Drive-end shield of a servo motor. It bolts the motor to a machine and holds the fixed shaft bearing. Depths run rearward from the mounting face.

- Machine: 95 mm spigot bore, 100 mm square flange, four M8 screws on a 115 mm circle at 45°, put in from behind with 15 mm washers. Only the spigot may stand proud.
- Bearing: 52 mm outside, 4 to 19 mm deep, held from behind by a 2 mm bevelled circlip (15°). Its 25 mm shaft has a shoulder in the mounting face, against which a pulley sits.
- Housing: joint face at 18 mm, 92 mm bore, 6 deep. M4 threads at (±45, ±28.5) and (±28.5, ±45); 4 mm dowel at (45.3, −21), standing out 4 mm.
- Winding ends begin 24.5 mm deep.
- Load: 880 N radial at the bearing, 200 N forward, 22.8 Nm.
- IP64 joint to the housing. 5,000 a year.

One piece has to centre the machine, the bearing and the housing. I die-cast it in A380, then turn the spigot, bearing seat and joint so that they share one axis.

The mounting ears are 9.5 mm thick, with 9 mm holes and 15.5 mm spot faces for the washers. Eight notches, 5.8 mm deep, sink the M4 heads and spring washers 0.6 mm below the mounting face.

Between rim and bearing a solid casting would be thick and slow to freeze, so ring pockets from both sides leave a 3.5 mm web, with four ribs in front. The wall round the bearing is 4.8 mm behind the web and 3.1 to 3.6 mm ahead of it, and 3.2 mm remains outside the circlip groove. That groove has a 15° wall, so the clip wedges the bearing against its shoulder. The 58 mm boss ends 1 mm behind the mounting face, clear of the pulley.

The register is 91.97 mm across and 5 long, with a groove that squeezes a 1.5 mm O-ring by 23%.

CAD program (build123d, mm):

```python
"""Front shield. Z = 0 is the mounting face and Z points toward the machine, so depths are negative; X and Y are as seen from the machine, Y up."""

import math
from functools import cache
from build123d import *

SIDE = 100
HALF = SIDE / 2
FLAT = 33  # half the width of each flat, between the corner channels
FACET = 5.5
FRONT_LEN = 18
LEAD_IN = 0.5
STOCK = 0.5
DRAFT, PIN_DRAFT, CORE_DRAFT = 0.8, 2, 3
CAST_R = 1.2
SPIGOT_D, SPIGOT_H = 95, 3
MOUNT_PCD, MOUNT_D = 115, 9
MOUNT_FACE_D = 15.5  # spot face for M8 socket screws on ISO 7092 washers
EAR, EAR_R, EAR_FILLET = 9.5, 8, 2
NOTCH_W, NOTCH_DEPTH = 10, 5.8
SCREW_OUT, SCREW_ACROSS = 45, 28.5
SIDE_SCREWS = [(i * SCREW_OUT, j * SCREW_ACROSS) for i, j in ((1, 1), (-1, 1), (-1, -1), (1, -1))]
FRONT_SCREWS = SIDE_SCREWS + [(y, x) for x, y in SIDE_SCREWS]
M4_CLEAR = 4.5
CORING_OUT, CORING_ACROSS, CORING_D = 45.3, 21, 3.6  # cored holes that keep the walls even
DOWEL_XY, DOWEL_D, DOWEL_LEN, DOWEL_IN = (CORING_OUT, -CORING_ACROSS), 4, 10, 6
DOWEL_SLIP = DOWEL_D + 0.1
DOWEL_SOCKET = DOWEL_LEN - DOWEL_IN + 0.5
REGISTER_D = 92
REGISTER_PLAY = 0.03
REGISTER_LEN = 5
REGISTER_WALL = 3.5
GROOVE_W = 2
GROOVE_DEPTH = 1.15
GROOVE_FROM = 1.5
FRONT_BEARING = (25, 52, 15)
FRONT_BEARING_AT = -19
BORE_CLIP_BEVEL = 15
BORE_GROOVE_D, BORE_GROOVE_W, BORE_GROOVE_UNDER = 55, 1.85, 0.3  # root, width behind the bearing at the bore, and run-in under the bearing
OPENING_D, FRONT_BOSS_D, FRONT_BOSS_AT = 44, 58, -1  # the boss stays behind the shaft's shoulder, clear of any hub
FRONT_POCKET_D, FRONT_WEB = 89, (-17.5, -14)
FRONT_HUB_D, FRONT_HUB_END = 61, -24
RIB_W = 4.5


def slope(angle):
    return math.tan(math.radians(angle))


def half_section(points):
    """A face through (radius, z) points, to be revolved about Z; a third number rounds that corner."""
    with BuildSketch(Plane.XZ) as section:
        with BuildLine():
            Polyline(*[p[:2] for p in points], close=True)
        make_face()
        for r, z, radius in (p for p in points if len(p) > 2):
            fillet(section.vertices().sort_by_distance((r, z, 0))[0], radius)
    return section.sketch


def cored_section(bore, outside, mouth, floor, draft=CORE_DRAFT):
    """A drafted ring pocket with a rounded floor; bore and outside hold at its mouth."""
    lean = abs(floor - mouth) * slope(draft)
    return half_section([(bore / 2, mouth), (outside / 2, mouth), (outside / 2 - lean, floor, CAST_R), (bore / 2 + lean, floor, CAST_R)])


def core_pin(d, mouth, tip, blind=True):
    """A drafted pin of the die, d across at its root."""
    r = d / 2 - abs(tip - mouth) * slope(PIN_DRAFT)
    return revolved(half_section([(0, mouth), (d / 2, mouth), (r, tip, 0.6) if blind else (r, tip), (0, tip)]))


def revolved(section):
    with BuildPart() as solid:
        revolve(section, axis=Axis.Z)
    return solid.part


def register_cut(d, face, way, reach=75):
    """What the lathe takes off a joint face and its register with the O-ring groove; way points into the mating bore."""
    r, end = (d - REGISTER_PLAY) / 2, REGISTER_LEN
    root, inside = d / 2 - GROOVE_DEPTH, d / 2 - REGISTER_WALL - 2
    steps = [(reach, 0), (r, 0), (r, GROOVE_FROM), (root, GROOVE_FROM), (root, GROOVE_FROM + GROOVE_W), (r, GROOVE_FROM + GROOVE_W),
             (r, end - LEAD_IN), (r - LEAD_IN, end), (inside, end), (inside, end + 2), (reach, end + 2)]
    return half_section([(radius, face + way * z) for radius, z in steps])


def register_stock(d, face, way):
    """The register as cast, still full inside, on the raw joint face."""
    outer, root = d / 2 + STOCK, face + way * STOCK
    end, foot = root + way * REGISTER_LEN, outer + REGISTER_LEN * slope(CORE_DRAFT)
    return half_section([(0, face), (foot + 1, face), (foot + 1, root), (foot, root, 0.6), (outer, end), (0, end)])


@cache
def front_cores():
    """What the die's front half forms behind the mounting face: eight screw notches, the mounting holes and the shaft's opening."""
    with BuildPart() as cores:
        for x, y in FRONT_SCREWS:
            out = Vector(math.copysign(1, x), 0) if abs(x) > abs(y) else Vector(0, math.copysign(1, y))
            with BuildSketch(Plane.XY.offset(-NOTCH_DEPTH)):
                with Locations(Vector(x, y) + out * 5):
                    SlotCenterToCenter(10, NOTCH_W - 0.4, rotation=90 * abs(out.Y))
            extrude(amount=NOTCH_DEPTH + SPIGOT_H + STOCK, taper=-PIN_DRAFT)
        fillet(cores.edges().group_by(Axis.Z)[0], 0.6)
        with PolarLocations(MOUNT_PCD / 2, 4, 45):
            add(core_pin(MOUNT_D - 0.5, STOCK, -EAR, blind=False))
        add(core_pin(OPENING_D - 0.6, SPIGOT_H + STOCK, FRONT_BEARING_AT + FRONT_BEARING[2] - STOCK, blind=False))
    return cores.part


def all_round(x, y):
    return [(i * x, j * y) for i in (-1, 1) for j in (-1, 1)]


@cache
def front_casting():
    back, hub_end, top = -FRONT_LEN - STOCK, FRONT_HUB_END - STOCK, SPIGOT_H + STOCK
    seat, bore, spigot = FRONT_BEARING_AT + FRONT_BEARING[2] - STOCK, FRONT_BEARING[1] / 2, SPIGOT_D / 2 + STOCK
    with BuildPart() as channel:
        with BuildSketch(Plane.XY.offset(back - 1)):
            flat = FLAT - 0.4
            Polygon((flat + FACET, flat), (70, flat), (70, 70), (flat, 70), (flat, flat + FACET), align=None)
        extrude(amount=1 - back - EAR, taper=1.5)
        fillet(channel.faces().sort_by(Axis.Z)[-1].edges(), EAR_FILLET)
    with BuildPart() as pockets:
        lean = (top - FRONT_WEB[1]) * slope(PIN_DRAFT)
        revolve(half_section([(0, top), (FRONT_POCKET_D / 2, top), (FRONT_POCKET_D / 2 - lean, FRONT_WEB[1]), (FRONT_BOSS_D / 2 + lean, FRONT_WEB[1]),
                              (FRONT_BOSS_D / 2, FRONT_BOSS_AT), (0, FRONT_BOSS_AT)]), axis=Axis.Z)
        for angle in (0, 90):
            with BuildSketch(Plane.XY.offset(FRONT_WEB[1])):
                Rectangle(SIDE, RIB_W, rotation=angle)
            extrude(amount=-FRONT_WEB[1] - 2, taper=PIN_DRAFT, mode=Mode.SUBTRACT)
        fillet([e for e in pockets.edges() if e.center().Z < -3], CAST_R)
    with BuildPart() as casting:
        with BuildSketch(Plane.XY.offset(STOCK)):
            RectangleRounded(SIDE, SIDE, EAR_R)
        extrude(amount=back - STOCK, taper=DRAFT)
        with PolarLocations(0, 4):
            add(channel.part, mode=Mode.SUBTRACT)
        rims = [e for e in casting.edges() if back + 0.01 < e.center().Z < 0.01 - EAR and max(abs(e.center().X), abs(e.center().Y)) > HALF - 3]
        fillet(rims, CAST_R)
        # Spigot, register and bearing hub
        revolve(half_section([(0, 0), (spigot + 1.2, 0), (spigot + 1.2, STOCK), (spigot + 0.15, STOCK, 0.6), (spigot, top), (0, top)]), axis=Axis.Z)
        revolve(register_stock(REGISTER_D, -FRONT_LEN, -1), axis=Axis.Z)
        revolve(half_section([(0, back), (FRONT_HUB_D / 2 + (back - hub_end) * slope(CORE_DRAFT), back), (FRONT_HUB_D / 2, hub_end), (0, hub_end)]), axis=Axis.Z)
        revolve(cored_section(FRONT_HUB_D, REGISTER_D - 2 * REGISTER_WALL + 0.3, hub_end, FRONT_WEB[0]), axis=Axis.Z, mode=Mode.SUBTRACT)
        # Ribbed pockets in the front, and the cored holes
        add(pockets.part, mode=Mode.SUBTRACT)
        add(front_cores(), mode=Mode.SUBTRACT)
        revolve(half_section([(0, seat), (bore - 1, seat, 0.6), (bore - 0.25, hub_end), (0, hub_end)]), axis=Axis.Z, mode=Mode.SUBTRACT)
        with Locations(*FRONT_SCREWS):
            add(core_pin(M4_CLEAR - 0.5, back, -NOTCH_DEPTH, blind=False), mode=Mode.SUBTRACT)
        with Locations(*all_round(CORING_OUT, CORING_ACROSS), *all_round(CORING_ACROSS, CORING_OUT)):
            add(core_pin(CORING_D, back, -NOTCH_DEPTH - 2), mode=Mode.SUBTRACT)
    return casting.part


def groove_width(r):
    """From the front bearing to the slanted wall of its circlip's groove, at that radius."""
    return BORE_GROOVE_W - (r - FRONT_BEARING[1] / 2) * slope(BORE_CLIP_BEVEL)


def blind_hole(d, face, way, depth, *below):
    """A flat-bottomed hole with its lead-in; below are further (radius, depth) steps."""
    steps = [(0, 0), (d / 2 + 0.3, 0), (d / 2, 0.3), (d / 2, depth), *below]
    return revolved(half_section([(r, face + way * z) for r, z in (*steps, (0, steps[-1][1]))]))


def dowel_socket(face, way):
    return blind_hole(DOWEL_SLIP, face, way, DOWEL_SOCKET)


seat, bore, mouth, spigot = FRONT_BEARING_AT + FRONT_BEARING[2], FRONT_BEARING[1] / 2, OPENING_D / 2, SPIGOT_D / 2
root, under = BORE_GROOVE_D / 2, FRONT_BEARING_AT + BORE_GROOVE_UNDER
with BuildPart() as shield:
    add(front_casting())
    # Mounting face and spigot
    revolve(half_section([(75, 0), (spigot, 0), (spigot, SPIGOT_H - LEAD_IN), (spigot - LEAD_IN, SPIGOT_H), (0, SPIGOT_H), (0, 5), (75, 5)]), axis=Axis.Z, mode=Mode.SUBTRACT)
    revolve(register_cut(REGISTER_D, -FRONT_LEN, -1), axis=Axis.Z, mode=Mode.SUBTRACT)
    # The shaft's opening, bearing seat and circlip groove
    wall = [(r, FRONT_BEARING_AT - groove_width(r)) for r in (root, bore)]
    revolve(half_section([(0, FRONT_BOSS_AT), (mouth + LEAD_IN, FRONT_BOSS_AT), (mouth, FRONT_BOSS_AT - LEAD_IN), (mouth, seat), (bore, seat), (bore, under),
                          (root, under), *wall, (bore, FRONT_HUB_END + LEAD_IN), (bore + LEAD_IN, FRONT_HUB_END),
                          (35, FRONT_HUB_END), (35, FRONT_HUB_END - 2), (0, FRONT_HUB_END - 2)]), axis=Axis.Z, mode=Mode.SUBTRACT)
    with PolarLocations(MOUNT_PCD / 2, 4, 45):
        Hole(MOUNT_D / 2)
    with Locations((0, 0, -EAR - 0.05)), PolarLocations(MOUNT_PCD / 2, 4, 45):
        Cylinder(MOUNT_FACE_D / 2, FRONT_LEN, align=(Align.CENTER, Align.CENTER, Align.MAX), mode=Mode.SUBTRACT)
    with Locations(*FRONT_SCREWS):
        Hole(M4_CLEAR / 2)
    with Locations(DOWEL_XY):
        add(dowel_socket(-FRONT_LEN, 1), mode=Mode.SUBTRACT)

result = shield.part
```
